Design the nose of a toy quadcopter. It carries the camera and closes the body's front. Datum: the camera's axis, with y from the rotors' centre, forward negative.

Behind it is a ring 0.95 thick whose front edge, at y -21.5, measures 14.2 in half width, 13.1 up and 12.8 down. Inside it the body's two side walls reach 0.8 further forward, to y -22.3; their outsides are 13.1 from the axis, and they stand up to 6.5 above and below it. The body offers two ridges to hold on to, facing aft at y -8.1, with edges 11.35 above and 11.05 below the axis; both can be reached to free the nose. The camera has an 8 x 8 x 3 base and a barrel 6 across, 5 long overall. Its back is at y -21.1, foam pushes it forward, and it sees 66° through a 2.2 opening. Its board, 21.4 wide, has its front face at y -20.1 and takes two 1.4 x 4 screws at x ±8.2, 2 below the axis. Expect knocks against walls. 200,000 a year; keep ahead of y -30 clear.

The camera needs a true seat and a clear view, and the nose must come off for repair. Injection moulded ABS does this in one piece, drawn along the camera's axis.

A 6.1 bore centres the 6 mm barrel, and foam holds the base against the seat behind it. Low cheeks beside the base keep the picture upright. In front, a dish 1.2 deep opens to 6.4. At the rim the view reaches 1.1 + 1.2 × tan 33° = 1.9 from the axis; the rim is at 3.2, so it stays out of the picture.

Two legs, 3.6 wide and about 1.1 thick at the root, run 13.5 back to the ridges. Their barbs must give by 0.65, a strain of 1.5 × 1.1 × 0.65 / 13.5² = 0.6%. Two slides form their backs. Small blocks at the roots centre the nose in the ring up and down; sideways its rim fits over the body's side walls with about 0.1 of play. The board screws into posts 3 across with 1.1 pilot holes. The foot of each post reaches 0.4 over the hollow behind the face. Ending 0.2 clear of its floor, it would leave an undercut that the mould can't release, so the hollow is filled under both posts, 3.4 across and flush with the shoulder beside it.

CAD program (CadQuery, mm):

```python
"""Nose cap."""

import math
import cadquery as cq

SEAM = 17.5  # height of the camera's axis, and of the body's seam, above the program's origin
WALL = 0.9
COVER_WALL = 0.95  # the ring behind the nose
GAP = 0.1  # play between mouldings
DRAFT = 0.6
SEAM_DRAFT = 1.5
NOSE_BARB = 0.65
BARB_LAND, LEAD_IN = 0.25, 30  # a barb's crest, and the degrees of its ramp
BARB_ROOM = 0.15  # how far the barbs pass their ridges
NOSE_Y = -21.5
FRONT_Y = -9
NOSE_ROWS = [(-26.5, 9.6, 9.6, 9.6, 2), (-26, 11.4, 10.9, 10.7, 2.1), (-25, 12.9, 12, 11.7, 2.2), (-23.5, 13.9, 12.7, 12.4, 2.3), (NOSE_Y, 14.2, 13.1, 12.8, 2.3)]
NOSE_ROOM_ROWS = [(-25.6, 9.2, 9.2, 9.2, 2), (-25.2, 10.8, 10.3, 10.1, 2.1), (-24.4, 12.1, 11.2, 10.9, 2.2), (-23.2, 13, 11.8, 11.5, 2.3), (NOSE_Y, 13.3, 12.2, 11.9, 2.3)]
FACE_Y, DISC_D = -27.3, 17.6
DISH_D, DISH_DEPTH = 6.4, 1.2
SEAT_FRONT_Y = -22.3
LEG_W, LEG_T = 3.6, 1  # snap legs
NOSE_CATCH_Y = FRONT_Y + WALL
SCREW_L = 4
PILOT_D = 1.1
BOSS_D = 3
CAMERA_W, CAMERA_BASE_H, LENS_D, CAMERA_H, CHEEK_W, CHEEK_H = 8, 3, 6, 5, 3, 1
CAMERA_Y = FACE_Y + DISH_DEPTH + CAMERA_H  # its back: the lens is the floor of the nose's dish
CAMERA_PAD_T = 1.5
CAMERA_PAD_SQUEEZE = 0.5
CAMERA_BOARD_Y = CAMERA_Y + CAMERA_PAD_T - CAMERA_PAD_SQUEEZE
CAMERA_SCREWS = [(-8.2, -2), (8.2, -2)]


def tan(degrees):
    return math.tan(math.radians(degrees))


def arch(half, rise, full):
    """Half a rounded-square outline, from +x to -x. It leans in from its ends by the seam's draft."""
    lean, steps = tan(SEAM_DRAFT) * abs(rise), 12
    points = []
    for k in range(steps + 1):
        c, s = math.cos(math.pi * k / steps), math.sin(math.pi * k / steps)
        r = (abs(c) ** full + abs(s) ** full) ** (-1 / full)
        points.append(cq.Vector((half - lean * r * s) * r * c, rise * r * s))
    speed = math.pi / steps
    ends = [cq.Vector(-lean, rise) * speed, cq.Vector(-lean, -rise) * speed]
    return cq.Edge.makeSpline(points, tangents=ends, parameters=list(range(steps + 1)), scale=False)


def section(y, half, up, down, full):
    """A cross section of the fuselage at y."""
    outline = cq.Wire.assembleEdges([arch(half, up, full), arch(half, -down, full)])
    return outline.moved(cq.Location(cq.Plane.named("XZ", (0, y, SEAM))))


def hull(rows):
    """The fuselage's skin through rows as a solid."""
    return cq.Workplane(obj=cq.Solid.makeLoft([section(*row) for row in rows]))


def fin(corners, thickness):
    """An outline of (y, z) corners, given a thickness to both sides."""
    return cq.Workplane("YZ").polyline(corners).close().extrude(thickness / 2, both=True)


def turned(corners):
    """A body of revolution about the camera's axis from its (r, y) corners."""
    return (
        cq.Workplane("XY", origin=(0, 0, SEAM))
        .polyline(corners)
        .close()
        .revolve(360, (0, 0, 0), (0, 1, 0))
    )


def post(d, y0, y1):
    """A round post or pin that is d across at y1 and widens toward y0 by the draft."""
    return turned([(0, y0), (d / 2 + abs(y1 - y0) * tan(DRAFT), y0), (d / 2, y1), (0, y1)])


def leg_z(side):
    """Height of the back of the nose's upper (1) or lower (-1) leg: its barb just passes through the ring."""
    _, _, up, down, _ = NOSE_ROWS[-1]
    return SEAM + side * ((up if side > 0 else down) - COVER_WALL - (NOSE_BARB + 2 * GAP + 0.05))


def cap_leg(length, barb):
    """A snap leg along +y from its root, with its back on z = 0 and a square barb, length from the root, that points up."""
    rise, half = barb + GAP, LEG_W / 2
    tip = length + BARB_LAND + (rise + 0.2) / tan(LEAD_IN)
    taper = tip * tan(DRAFT)
    outline = [(0, 0), (length, 0), (length, rise), (length + BARB_LAND, rise - 0.01), (tip, -0.2), (tip, -LEG_T + 0.05), (0, -LEG_T + 0.05 - taper)]
    plan = (
        cq.Workplane("XY")
        .polyline([(-half, 0), (half, 0), (half - taper, tip + 0.1), (taper - half, tip + 0.1)])
        .close()
        .extrude(2, both=True)
    )
    return fin(outline, LEG_W + 1).intersect(plan)


def lens_bore():
    """The dish in the nose's face, and behind it the bore that centres the lens."""
    floor, seat, r = FACE_Y + DISH_DEPTH, CAMERA_Y - CAMERA_BASE_H, LENS_D / 2 + GAP / 2
    return turned([(0, seat), (r + 0.3, seat), (r + 0.02, seat - 0.4), (r, floor), (DISH_D / 2, FACE_Y), (0, FACE_Y)])


def make_nose_cap():
    """Its legs are 13.5 long and strained 0.6%. Each is freed by pressing its barb toward the camera's axis."""
    front, inside = NOSE_ROWS[0][0], NOSE_ROOM_ROWS[0][0]
    seat, boss_r = CAMERA_Y - CAMERA_BASE_H, LENS_D / 2 + WALL + GAP

    room = (
        hull(NOSE_ROOM_ROWS)
        .union(turned([(0, inside), (DISC_D / 2 - WALL - 0.3, inside), (DISC_D / 2 - WALL - 0.7, FACE_Y + WALL), (0, FACE_Y + WALL)]))
        .cut(turned([(0, seat), (boss_r, seat), (boss_r + 0.3, FACE_Y), (0, FACE_Y)]))
    )
    for x, z in CAMERA_SCREWS:  # solid under the camera board's posts, so that their feet leave no undercut
        room = room.cut(post(BOSS_D + 0.4, FACE_Y, inside).translate((x, 0, z)))
    for side in (-1, 1):  # cheeks that keep the camera upright, and roots of the legs
        cheek_l = seat + CHEEK_H - FACE_Y
        shrink = cheek_l * tan(DRAFT)
        cheek = (
            cq.Workplane("XZ", origin=(side * (CAMERA_W / 2 + GAP / 2 + 0.5), FACE_Y, SEAM))
            .rect(1, CHEEK_W)
            .workplane(offset=-cheek_l)
            .rect(1 - 2 * shrink, CHEEK_W - 2 * shrink)
            .loft(ruled=True)
        )
        inner = leg_z(side) - side * (LEG_T + 0.15)
        root = fin([(NOSE_Y, inner), (front, inner - side * 0.06), (front, inner + side * 4), (NOSE_Y, inner + side * 4)], LEG_W)
        room = room.cut(cheek).cut(root)

    nose = (
        hull(NOSE_ROWS)
        .union(turned([(0, front), (DISC_D / 2 + 0.2, front), (DISC_D / 2, FACE_Y + 0.3), (DISC_D / 2 - 0.4, FACE_Y), (0, FACE_Y)]))
        .cut(room)
        .cut(lens_bore())
    )
    leg = cap_leg(NOSE_CATCH_Y + BARB_ROOM - NOSE_Y, NOSE_BARB).union(
        cq.Workplane("XY").box(LEG_W / 2, NOSE_Y - SEAT_FRONT_Y, NOSE_BARB + GAP, centered=(True, False, False))  # centres the nose in the ring, up and down
    )
    for side in (-1, 1):
        nose = nose.union(leg.rotate((0, 0, 0), (0, 1, 0), 90 - 90 * side).translate((0, NOSE_Y, leg_z(side))))
    for x, z in CAMERA_SCREWS:  # posts for the camera board
        nose = nose.union(post(BOSS_D, front + 0.3, CAMERA_BOARD_Y).translate((x, 0, z)))
    pilots = (
        cq.Workplane("XZ", origin=(0, CAMERA_BOARD_Y, SEAM))
        .pushPoints(CAMERA_SCREWS)
        .circle(PILOT_D / 2)
        .extrude(SCREW_L)
    )
    return nose.cut(pilots)


result = make_nose_cap()
```
